The right thigh of a 34 kg walking robot links two 120 mm actuators. Datum: the hip axis in the leg's middle plane; "out" means outboard.
- Hip output: face 21 mm out, six M5 on a 40 mm circle, two 4 mm pins on 48, flange 56. A thrust bearing, 60 × 85 × 5, lies round the output, from 21 to 26 mm out. Up to 26 mm out, the hip's fixed parts reach 79 mm from the axis.
- Knee axis: 250 mm below. Its actuator's front face is 16 mm out, with a pilot 80 mm across and ten M4 on a 108 mm circle; its output looks outboard. On the pilot stands a spacer, 85 mm across and 2 mm thick, which backs the shin's own thrust bearing.
- The shin's neck, 66 mm wide, turns from 26 mm out. It needs stopping just past 11° beyond straight and 143° bent.
- A clip for the cable loom from the hip to the knee actuator's plug is screwed to the inboard face with one M3. Display panels need five 3 mm holes: four in the front wall and one in the ring round the knee actuator.

Loads: 120 N m at peak from the knee, and as much sideways from hip roll. Dry; 50 a year.

The hip's parts fill the middle, so the thigh must reach past them. Its hub, 44 mm in radius, sits outboard on the output, and a neck from 26 to 41 mm out leads down past an 80 mm radius cut clear of the hip. Its boss passes through the thrust bearing, and the screws grip 12 mm.

Below, the body is 80 mm wide and 42 deep, pocketed from both faces to a 3 mm web with 3 mm walls and 2.5 mm diagonal ribs. The knee actuator slides in from inboard, into a 120.2 mm bore with 3.9 mm of wall.

The neck is a weak spot. Its pocket is only 6 mm deep, which leaves 5 mm over the side windows. I estimate 107 MPa there at peak, to be tested; 6061-T6 yields at about 240. Two 12 mm lugs by the knee stop the shin, and they are weaker still. At the knee's 120 N m one takes 2.9 kN, about 7.5 mm above its root: some 128 MPa. Lugs of 10 mm would see over 200, which leaves little for a blow. They stand 57 mm from the knee's axis, so that they stay 1 mm inside the ring's edge. A blow at speed is to be tested.

I mill it from solid. At 50 a year a casting pattern wouldn't pay, as every bore needs machining.

CAD program (build123d, mm):

```python
"""Right thigh. The origin is the brief's datum; z looks outboard, y up and x forward.
It is drawn as the left thigh, on which x looks back, and then mirrored."""

import functools
import math
from build123d import *

SHIN = 300
THIGH = 250
LEG_OUT = 21  # from a leg's middle plane to its output faces
RANGE = {"waist": (-180, 180), "hip yaw": (-11, 57), "hip roll": (-11, 57), "hip pitch": (-130, 50), "knee": (-11, 143), "ankle pitch": (-34, 34), "ankle roll": (-29, 29),
         "shoulder pitch": (-90, 90), "shoulder roll": (-14, 57), "shoulder yaw": (-90, 90), "elbow pitch": (-124, 0), "elbow yaw": (-90, 90)}
PITCH = {3: 0.5, 4: 0.7, 5: 0.8, 8: 1.25}
CLEAR = {3: 3.4, 4: 4.5, 5: 5.5, 8: 9}
COUNTERBORE = {3: 6, 4: 7.5, 5: 9}
LEAD_IN = 0.5
PILOT_PLAY = 0.06
PIN_PLAY = 0.03
RIM_CHAMFER = 1  # round the side windows
R_POCKET = 3.5
R_DEEP = 4.5
R_BLEND = 7
BIG_D = 120
BIG_PILOT_D = 80
BIG_FLANGE_D = 56
OUT = 5
BIG_MOUNT_PCD, BIG_MOUNT_N, BIG_OUT_PCD, BIG_PIN_PCD, BIG_PIN_D = 108, 10, 40, 48, 4
BIG_SEAT_D = 120.2
THRUST_L = 5
THRUST_RECESS_D = 85.2
THRUST_RECESS = 2.3
BOSS_D, BOSS_LIP = 59.9, 1.5
RING_R = 64
HUB_R, HUB_OUT, HUB_EDGE, HUB_RECESS_D, HUB_RECESS, HUB_CENTRE_D, HUB_GRIP = 44, 41, 3, 68, 3, 16, 12
NECK_IN, NECK_FILLET, SADDLE_LIP, LIP_RUN_OUT = LEG_OUT + THRUST_L, 4, 4, 0.2
THIGH_W, THIGH_IN, THIGH_SADDLE_R, THIGH_SLOPE = 80, -21, 80, (-103, -123)
THIGH_WALL, THIGH_RIB, THIGH_WEB, THIGH_CROSSES, THIGH_CELL = 3, 2.5, 3, (-106, -163), 57
THIGH_WINDOW, THIGH_WINDOW_DEPTH = [(-92, 4), (-78, 30), (-105, 30), (-117, 18), (-117, 4)], 22
THIGH_NECK_FLOOR = 5  # between the neck's pocket and the windows under it
THIGH_NECK_POCKET = (64, -98, HUB_OUT - THIGH_WINDOW[1][1] - THIGH_NECK_FLOOR)
THIGH_PANEL_HOLES = [(y, z) for y in (-142, -172) for z in (-9, 9)]
THIGH_RING_HOLE = (220, -9)  # angle and height
THIGH_CLIP = (36, -191)  # on the inner face, next to the knee's plug, so that all the loom's slack serves the hip
STOP_R, STOP_D, STOP_H, STOP_SPARE, KNEE_PHASE = 57, 12, 10, 1, 12  # knee stops, 1 mm inside the ring's edge
SHIN_W = 66
SLEEVE_D = 64
DOWN, UP = (Align.CENTER, Align.CENTER, Align.MAX), (Align.CENTER, Align.CENTER, Align.MIN)
FLIP = Rot(180, 0, 0)
SUB = Mode.SUBTRACT


def polar(r, angle):
    return r * math.cos(math.radians(angle)), r * math.sin(math.radians(angle))


def bolt_circle(pcd, count, phase=0):
    return [polar(pcd / 2, phase + 360 * k / count) for k in range(count)]


def facing(origin, z, x):
    return Plane(origin, x_dir=x, z_dir=z).location


BIG_OUT, BIG_PINS = bolt_circle(BIG_OUT_PCD, 6), bolt_circle(BIG_PIN_PCD, 2, 90)
BIG_FRONT = LEG_OUT - OUT  # a leg actuator's front face


def holes(d, depth, points=((0, 0),), z=0, face=Location()):
    with Locations(*[face * Pos(x, y, z) for x, y in points]):
        Cylinder(d / 2, depth, align=DOWN, mode=SUB)


def tapped(m, depth, points, z=0, face=Location()):
    holes(m, depth, points, z, face)
    holes(m - PITCH[m], depth + 3 * PITCH[m], points, z, face)


def seat(d, depth, z=0, face=Location()):
    """A bore with a lead-in."""
    holes(d, depth, z=z, face=face)
    with Locations(face * Pos(0, 0, z)):
        Cone(d / 2 - LEAD_IN, d / 2 + LEAD_IN, 2 * LEAD_IN, align=DOWN, mode=SUB)


def outline(points, radius=0):
    """A polygon with rounded corners; radius is one for all, or one for each."""
    with BuildSketch() as sketch:
        with BuildLine():
            Polyline(*points, close=True)
        make_face()
        for (x, y), r in zip(points, radius if isinstance(radius, list) else [radius] * len(points)):
            if r:
                fillet(sketch.vertices().sort_by_distance((x, y, 0))[0], r)
    return sketch.sketch


def milled_cells(sketch, radius, least=200):
    """The larger faces of a sketch, with their corners rounded for a cutter."""
    return Sketch([Face(cell.outer_wire().offset_2d(-radius).offset_2d(radius)) for cell in sketch.faces() if cell.area > least])


def pocket(shape, depth, z=0, face=Location()):
    extrude(face * Pos(0, 0, z) * shape, depth, dir=-Plane(face).z_dir, mode=SUB)


def big_mounting(face, phase=0):
    """Pilot bore, the thrust spacer's recess and ten holes in the 5 mm wall that a large actuator's front face is screwed to."""
    seat(BIG_PILOT_D + PILOT_PLAY, OUT, face=face * FLIP)
    seat(THRUST_RECESS_D, THRUST_RECESS, OUT, face)
    holes(CLEAR[4], OUT, bolt_circle(BIG_MOUNT_PCD, BIG_MOUNT_N, phase), OUT, face)


def big_hub(face, grip, height):
    """The boss that passes through a thrust bearing onto a large output; face is the output's."""
    r = BOSS_D / 2
    revolve(face * (Plane.XZ * outline([(0, -BOSS_LIP), (r - LEAD_IN, -BOSS_LIP), (r, LEAD_IN - BOSS_LIP), (r, THRUST_L), (0, THRUST_L)])), Axis(face))
    seat(BIG_FLANGE_D + PILOT_PLAY, BOSS_LIP, BOSS_LIP, face * FLIP)
    holes(CLEAR[5], height, BIG_OUT, height, face)
    holes(COUNTERBORE[5], height - grip, BIG_OUT, height, face)
    for x, y in BIG_PINS:
        seat(BIG_PIN_D + PIN_PLAY, height, face=face * Pos(x, y) * FLIP)
    holes(HUB_CENTRE_D, height, z=height, face=face)


def outer_edges(part, way):
    """The rim of the part's uppermost (1) or lowest (-1) face."""
    return part.faces().sort_by(Axis.Z)[-1 if way > 0 else 0].outer_wire().edges()


def window_rims(part, axis, *levels):
    """The edges round the openings, other than round holes, in the flat faces at these levels along an axis."""
    faces = [face for face in part.faces().filter_by(axis) if round(face.center().dot(axis.direction), 3) in levels]
    return [edge for face in faces for wire in face.inner_wires() if len(wire.edges()) > 2 for edge in wire.edges()]


def blended(sketch, radius, centre):
    """The corners of a sketch that lie on a circle about (0, centre)."""
    return [v for v in sketch.vertices() if abs(math.hypot(v.X, v.Y - centre) - radius) < 0.01 and abs(v.Y - centre) > 1 and abs(v.X) > 1]


def neck_slope(start, end, width):
    """Takes the outer side down from the hub's height to the body's."""
    far = -2 * SHIN
    side = [(start, HUB_OUT), (end, LEG_OUT), (far, LEG_OUT), (far, HUB_OUT + 1), (start, HUB_OUT + 1)]
    extrude(Plane.YZ * outline(side, [0, R_BLEND, 0, 0, 0]), width, both=True, mode=SUB)


def leg_hub(body_w, saddle_r, neck_pocket):
    """Room for the link above, and the hub that reaches past it to the output."""
    with BuildSketch(mode=Mode.PRIVATE) as body:
        with Locations((0, -saddle_r)):
            Rectangle(body_w + 2 * LIP_RUN_OUT, 2 * saddle_r)
        Circle(saddle_r, mode=SUB)
        fillet(blended(body, saddle_r, 0), SADDLE_LIP)
    with BuildPart(mode=Mode.PRIVATE) as room:
        with BuildSketch(Plane.XY.offset(NECK_IN)):
            Circle(saddle_r + 4 * SADDLE_LIP)
            add(body.sketch, mode=SUB)
        extrude(amount=-2 * HUB_OUT)
        fillet(outer_edges(room, 1), NECK_FILLET)
    add(room.part, mode=SUB)
    holes(HUB_RECESS_D, HUB_RECESS, z=HUB_OUT)
    big_hub(Pos(0, 0, LEG_OUT), HUB_GRIP, HUB_OUT - LEG_OUT)
    width, end, depth = neck_pocket
    with BuildSketch(mode=Mode.PRIVATE) as dish:
        with Locations((0, end / 2)):
            Rectangle(width, -end)
        Circle(HUB_R - 2, mode=SUB)
        fillet(dish.vertices(), R_DEEP)
    pocket(dish.sketch, depth, HUB_OUT)


def thigh_cells(top):
    """The pockets between the thigh's diagonal ribs, below the height top."""
    width = THIGH_W - 2 * THIGH_WALL
    slope = math.degrees(math.atan2(THIGH_CELL, width))
    with BuildSketch() as cells:
        with Locations((0, (top - THIGH) / 2)):
            Rectangle(width, THIGH + top)
        Circle(THIGH_SADDLE_R + THIGH_WALL, mode=SUB)
        with Locations((0, -THIGH)):
            Circle(RING_R, mode=SUB)
        with Locations(*[Pos(0, y) * Rot(0, 0, a) for y in THIGH_CROSSES for a in (slope, -slope)]):
            Rectangle(2 * THIGH_W, THIGH_RIB, mode=SUB)
    return milled_cells(cells, R_POCKET, 300)


def knee_stops():
    """The two lugs that the shin's neck meets just past its range."""
    spare = math.degrees(math.asin((SHIN_W + STOP_D) / 2 / STOP_R)) + STOP_SPARE
    return [polar(STOP_R, RANGE["knee"][0] - spare - 90), polar(STOP_R, RANGE["knee"][1] + spare - 90)]


@functools.cache
def make_left_thigh():
    knee = Pos(0, -THIGH)
    with BuildPart() as thigh:
        with BuildSketch(Plane.XY.offset(THIGH_IN)) as plan:
            Circle(HUB_R)
            with Locations((0, -THIGH / 2)):
                Rectangle(THIGH_W, THIGH)
            with Locations(knee):
                Circle(RING_R)
            fillet(blended(plan, HUB_R, 0) + blended(plan, RING_R, -THIGH), R_BLEND)
        extrude(amount=HUB_OUT - THIGH_IN)
        fillet(outer_edges(thigh, 1), HUB_EDGE)
        neck_slope(*THIGH_SLOPE, RING_R + 1)
        leg_hub(THIGH_W, THIGH_SADDLE_R, THIGH_NECK_POCKET)
        seat(BIG_SEAT_D, BIG_FRONT - THIGH_IN, face=knee * Pos(0, 0, THIGH_IN) * FLIP)
        big_mounting(knee * Pos(0, 0, BIG_FRONT), KNEE_PHASE)
        with Locations(*[knee * Pos(x, y, LEG_OUT) for x, y in knee_stops()]):
            Cylinder(STOP_D / 2, STOP_H, align=UP)
        pocket(thigh_cells(-THIGH_SADDLE_R + 10), -THIGH_IN - THIGH_WEB / 2, -THIGH_WEB / 2)
        pocket(thigh_cells(THIGH_CROSSES[1] + THIGH_CELL / 2), LEG_OUT - THIGH_WEB / 2, LEG_OUT)
        for x in (THIGH_W / 2, THIGH_WINDOW_DEPTH - THIGH_W / 2):
            pocket(outline(THIGH_WINDOW, R_DEEP), THIGH_WINDOW_DEPTH, x, Plane.YZ.location)
        chamfer(window_rims(thigh, Axis.X, -THIGH_W / 2, THIGH_W / 2), RIM_CHAMFER)
        holes(3, THIGH_WALL, THIGH_PANEL_HOLES, THIGH_WALL - THIGH_W / 2, Plane.YZ.location)  # for the display panels
        holes(3, RING_R - BIG_D / 2 + 1, face=knee * radial(*THIGH_RING_HOLE, RING_R))
        tapped(3, 6, [(0, 0)], face=Pos(*THIGH_CLIP, THIGH_IN) * FLIP)
    return thigh.part


def radial(angle, z, r=SLEEVE_D / 2):
    return Rot(0, 0, angle) * facing((r, 0, z), (1, 0, 0), (0, 1, 0))


with BuildPart() as thigh:
    add(mirror(make_left_thigh(), Plane.YZ, mode=Mode.PRIVATE))

result = thigh.part
```
